Job: join a servo motor to the long shaft that drives a robot's last wrist axis, so that the motor can be lifted straight out and put back.

Datum: the upper face of the ball bearing that holds the long shaft; heights upward, mm. The shaft is 20 in diameter and ends at 26. Its key is 6 wide, from 8 to 24, with its top 12.5 from the axis. The motor's shaft is 22, from 29 up to a shoulder at 72. Its key is 6 wide, from 35 to 67, top 13.5 from the axis.

The bearing's inner ring is 23.8 outside and must be held down; its outer ring and a circlip with a 29 opening turn separately. A tube ends at height 4. Above that there is a 45 bore, also turning.

Peak torque is 31 N m, at about 3000 rpm. 200 a year.

One end should stay put and the other should slide. I make a rigid sleeve with two bores: 19.96 mm, pressed on the long shaft, and 22.02 mm, in which the motor's shaft slides on its key.

The sleeve stops 2 mm short of the motor's shoulder, and the step between the bores lies 2 mm below the motor shaft's end, so the motor never pushes on the bearing.

A nose, 23 mm across and 5 mm long, rests on the bearing's inner ring alone, passes through the circlip and keeps the 36 mm body 1 mm above the tube.

One 6 mm keyway, broached right through, serves both keys. The shorter key is the harder pressed: 31 N m at 10 mm radius on 10 × 2.5 mm is 124 MPa, which suits 42CrMo4. The keyway slits the nose and leaves 4.2 mm of wall in the body. After turning and broaching, both bores are ground.

The model, in FreeCAD:

```python
"""Coupling. z points up; the bearing's upper face, from which the brief counts heights, lies at z = -184."""

import FreeCAD as App
import Part
from FreeCAD import Vector

PRESS = 0.04
KEYS = {22: (6, 6, 3.5)}  # shaft: key's width, height, depth in the shaft


def spun(*corners):
    """Revolves corners (radius, z) about the z axis."""
    points = [Vector(radius, 0, z) for radius, z in corners]
    face = Part.Face(Part.makePolygon(points + points[:1]))
    return face.revolve(Vector(0, 0, 0), Vector(0, 0, 1), 360)


def keyway_top(bore):
    """From the axis to the top of the keyway in a hub."""
    width, height, depth = KEYS[bore]
    return bore / 2 + height - depth + 0.3


def hub_keyway(bore, z0, z1):
    width = KEYS[bore][0]
    return Part.makeBox(keyway_top(bore), width, z1 - z0, Vector(0, -width / 2, z0))


B6804_BORE, B6804_WIDTH = 20, 7
MOTOR_SHAFT = 22
MOTOR_REACH = 50  # of the shaft
SHAFT_SHOULDER = 7
GEARBOX_TOP = -130
PLATE_THICKNESS = 25
SHAFT_END = GEARBOX_TOP + PLATE_THICKNESS - MOTOR_REACH
HUB_TOP = GEARBOX_TOP + PLATE_THICKNESS - SHAFT_SHOULDER
TUBE_TOP_END = -180
INNER_SEAT = TUBE_TOP_END - 11  # of the bearing that holds the inner shaft in the tube
COUPLING_BORES = (B6804_BORE - PRESS, MOTOR_SHAFT + 0.02)  # pressed on the inner shaft; the motor slides in on its key

start = INNER_SEAT + B6804_WIDTH
shoulder = TUBE_TOP_END + 1
end = HUB_TOP - 2
edge = 0.3
r0, r1 = COUPLING_BORES[0] / 2, COUPLING_BORES[1] / 2

outer = [
    (23 / 2 - edge, start),
    (23 / 2, start + edge),
    (23 / 2, shoulder),
    (36 / 2 - edge, shoulder),
    (36 / 2, shoulder + edge),
    (36 / 2, end - edge),
    (36 / 2 - edge, end),
]
inner = [
    (r0 + edge, start),
    (r0, start + edge),
    (r0, SHAFT_END - 2 - edge),
    (r0 + edge, SHAFT_END - 2),
    (r1, SHAFT_END - 2),
    (r1, HUB_TOP - 3),
    (24 / 2, end),
]

coupling = spun(*outer, *inner[::-1])
coupling = coupling.cut(hub_keyway(22, start, HUB_TOP))

result = coupling
Part.show(result)
```
